Wires cross a robot joint along its axis, through a motor shaft that spins at 3,000 rpm. This part shields them, and carries the magnet ring that shows the joint's output angle. It turns with the output, at 30 rpm at most.

Z starts at the lip inside the output's hub, where the part stops.

- Hub: bore 13.5 mm from z = 0 to 9.1. The lip leaves a 12 mm opening. The hub alone holds the part.
- Motor shaft: bore 15 mm, from z = 10.1 to 88.9.
- Magnet ring: bore 13.5 mm, z = 89.3 to 91.3, glued on. Its field must not be disturbed.
- Plastic bush of a circuit board: bore 13.54 mm once pressed into the board, z = 92.3 to 94.7, closed by an inner lip at 94.7. The part centres the board.
- Load: only the bush's friction.
- 4,000 a year.

Four diameters on one axis make it a turned part. Aluminium 6061 is non-magnetic, so it leaves the ring's field alone.

The bore is 12 mm, flush with the hub's lip, so plugs and wires meet no step. The outside is 14 mm, which leaves 0.5 mm all round to the spinning shaft and a 1 mm wall.

At the hub end the outside is 13.53 mm, a press fit of 0.03 mm over 9.1 mm of length; with almost no load, that needs no key or screw.

The far end is turned to 13.46 mm from z = 89.3. This makes a shoulder that sets the magnet ring's height, leaves 0.04 mm for glue, and runs in the bush with 0.08 mm of play on the diameter. The tube ends at z = 94.5, 0.2 mm short of the bush's lip. Both outer ends are chamfered.

The model, in CadQuery:

```python
"""Large wire tube. Here z = 0 is where the joint's axes cross; the hub's lip, the brief's z = 0, is at z = -67.6."""

import cadquery as cq

SEAM_GAP = 0.3
BOND = 0.04
EDGE = 0.3
SHORT_POST = 6
CARRIER_T = 1.5
BOARD_T = 1.6
PILOT_HEIGHT = 3
TUBE_PRESS = 0.03
TUBE_BOSS = 3.5
TUBE_STOP = 1.5

nose = 56.5  # axis crossing to the output end
socket = 9  # depth of the seam's socket
stack = (3, 11.5, 14.5, 3, 2.5)  # flange, circular spline, crossed roller bearing, flexspline brim, seal plate
stator = (30, 16, 4)  # radius, core length, end winding
bearing = (20, 32, 7)  # bore, outside, width
tube_d = 14

bearing_w = bearing[2]
tube_r = tube_d / 2
tube_seat_r, tube_bore_r = tube_r - 0.25, tube_r - 1

# Heights along the axis, from the output end to the cap
z_mouth = -nose - SEAM_GAP
z_spigot = z_mouth - socket + 0.2
z_boss = z_spigot - TUBE_BOSS
z_tube = z_boss + TUBE_STOP
z_spline = -nose + stack[0]
z_shoulder = z_spline + sum(stack[1:])
z_pilot = z_spline + PILOT_HEIGHT
z_front = z_pilot - bearing_w
z_core = z_shoulder + 1 + stator[2]
z_core_top = z_core + stator[1]
z_winding = z_core_top + stator[2]
z_rear = z_winding + 1
z_deck = z_rear + bearing_w + 1
z_carrier = z_deck + SHORT_POST
z_board = z_carrier + CARRIER_T + SHORT_POST
z_ring_top = z_board - 1.8
z_tube_top = z_board + BOARD_T - 0.2


def wire_tube_profile():
    """Pressed into the output flange as far as its lip; the far end carries the encoder ring and runs in the bush."""
    pressed, journal = tube_seat_r + TUBE_PRESS / 2, tube_seat_r - BOND / 2
    ring = z_ring_top - 2
    return [
        (tube_bore_r, z_tube),
        (pressed - EDGE, z_tube),
        (pressed, z_tube + EDGE),
        (pressed, z_front),
        (tube_r, z_front),
        (tube_r, ring),
        (journal, ring),
        (journal, z_tube_top - EDGE),
        (journal - EDGE, z_tube_top),
        (tube_bore_r, z_tube_top),
    ]


result = (
    cq.Workplane("XZ")
    .polyline(wire_tube_profile())
    .close()
    .revolve(360, (0, 0, 0), (0, 1, 0))
)
```
